In a toy robot's gear train this is the second reduction. It sits on the wheel axle but must turn freely on it, 6.6 times as fast as the axle itself.

Requirements, with distances leftward from the motor's axis:
- Axle 3 mm, steel. The other shaft is parallel, 12.5 mm away.
- Driven by a 14-tooth pinion at 4.6 to 7.95 on the other shaft, reducing 36 to 14.
- Drives a 36-tooth wheel at 8.0 to 10.0 there, again 36 to 14. Module 0.5, 20°; pinions are shifted +0.3 and wheels -0.3.
- A crown disc of 9.55 mm radius on the other shaft takes up 2.15 to 4.6.
- The next gear on the axle starts at 10.7, and the frame's cheek lies at -14.4. Nothing else may be added to fill the gap.
- 15 mN m at stall; 40,000 pieces a year.

The ratios fix a 36-tooth wheel and a 14-tooth pinion, and I mould both in one piece of acetal, which runs on the steel axle without a bush. The wheel is 2 mm wide, from 5.3 to 7.3, so it clears the crown disc by 0.7 and stays within the driving pinion's length. The pinion is 3.35 long and ends 0.05 before the next gear.

The gap to the cheek is nearly 20 mm. A plain hub 19.4 long fills it, with 0.3 mm of end play. The crown disc leaves a radius of 12.5 - 9.55 = 2.95 for it. I take 5.3 mm diameter, so they pass 0.3 apart and the wall round the bore is 1.1, thinning to 0.8 at the cheek.

The bore is 3.1 for 14 mm at the pinion's end. Beyond that it opens by half a degree a side, and the hub tapers outside by as much, so that core and cavity release.

The model, in CadQuery:

```python
"""Red gear. z runs leftward along the axle from the wheel's right face, which lies 5.3 left of the motor's axis."""

from math import acos, cos, degrees, pi, radians, sin, tan
import cadquery as cq

FRAME_T = 0.6
CHEEK_W = 30
MODULE = 0.5
PRESSURE_ANGLE, SHIFT, BACKLASH = 20, 0.3, 0.08
PINION_TEETH = 14
WHEEL_TEETH = 36
GEAR_W = 2
CROWN_ROOT = 3.35
CROWN_DISC = 1.25
HUB_D = 5.3
HUB_DRAFT = 0.5
GEAR_GAP = 0.05
END_PLAY = 0.3
WHEEL_GAP = 0.7
CHEEK_INSIDE = CHEEK_W / 2 - FRAME_T
RIGHT_END = END_PLAY - CHEEK_INSIDE
FACE_AT = CROWN_ROOT  # each wheel's right face, leftward from the motor's axis
RED_AT, GREEN_AT, OUTPUT_AT = (FACE_AT + CROWN_DISC + WHEEL_GAP + k * (GEAR_W + WHEEL_GAP) for k in range(3))
BORE_LAND = 14  # the long-hubbed gears run on this much of their bores
LEAD_IN = 0.3
AXLE_BORE = 3.1


def polar(radius, angle):
    return radius * cos(radians(angle)), radius * sin(radians(angle))


def outline(points):
    """A closed polygon on the XZ plane; its points are (radius, z) of something round."""
    return cq.Workplane("XZ").polyline(points).close()


def half_tooth(teeth, shift, radius):
    """Half the angle that an involute tooth takes up at a radius, in degrees."""
    pressure = radians(PRESSURE_ANGLE)
    here = acos(min(MODULE * teeth / 2 * cos(pressure) / radius, 1))
    thickness = MODULE * (pi / 2 + 2 * shift * tan(pressure)) - BACKLASH / 2
    return degrees(thickness / (MODULE * teeth) + tan(pressure) - pressure - tan(here) + here)


def spur(teeth, shift, z=0):
    """Involute teeth with round roots. A wheel has a tooth on the x axis and a pinion a gap, so that they mesh as they stand."""
    pitch_r, step = MODULE * teeth / 2, 360 / teeth
    base, tip, root = pitch_r * cos(radians(PRESSURE_ANGLE)), pitch_r + MODULE * (1 + shift), pitch_r - MODULE * (1.25 - shift)
    flank = [(r, half_tooth(teeth, shift, r)) for r in (base, (2 * base + tip) / 3, tip)]
    first = 0 if teeth == WHEEL_TEETH else step / 2
    gear = cq.Workplane("XY", origin=(0, 0, z)).moveTo(*polar(base, first - flank[0][1]))
    for k in range(teeth):
        at = first + step * k
        rise, fall = ([polar(r, at + way * half) for r, half in flank] for way in (-1, 1))
        gear = (
            gear.threePointArc(rise[1], rise[2])
            .lineTo(*fall[2])
            .threePointArc(fall[1], fall[0])
            .threePointArc(polar(root, at + step / 2), polar(base, at + step - flank[0][1]))
        )
    return gear.close()


def hub(d, root, end):
    """The section of a hub that tapers from its root to its end."""
    return outline([(0, root), (d / 2, root), (d / 2 - abs(end - root) * tan(radians(HUB_DRAFT)), end), (0, end)])


def bore(d, low, high, land):
    """The section of a bore with a lead-in at its high end; it widens below its land, through the long hub."""
    mouth = [(d / 2 + (high - land - low) * tan(radians(HUB_DRAFT)), low), (d / 2, high - land)]
    return outline([(0, low), *mouth, (d / 2, high - LEAD_IN), (d / 2 + LEAD_IN, high), (0, high)])


low, high = RIGHT_END - RED_AT, OUTPUT_AT - GEAR_GAP - RED_AT
result = (
    spur(WHEEL_TEETH, -SHIFT).extrude(GEAR_W)
    .union(spur(PINION_TEETH, SHIFT, GEAR_W).extrude(high - GEAR_W))
    .union(hub(HUB_D, 0, low).revolve(360, (0, 0, 0), (0, 1, 0)))
    .cut(bore(AXLE_BORE, low, high, BORE_LAND).revolve(360, (0, 0, 0), (0, 1, 0)))
)
```
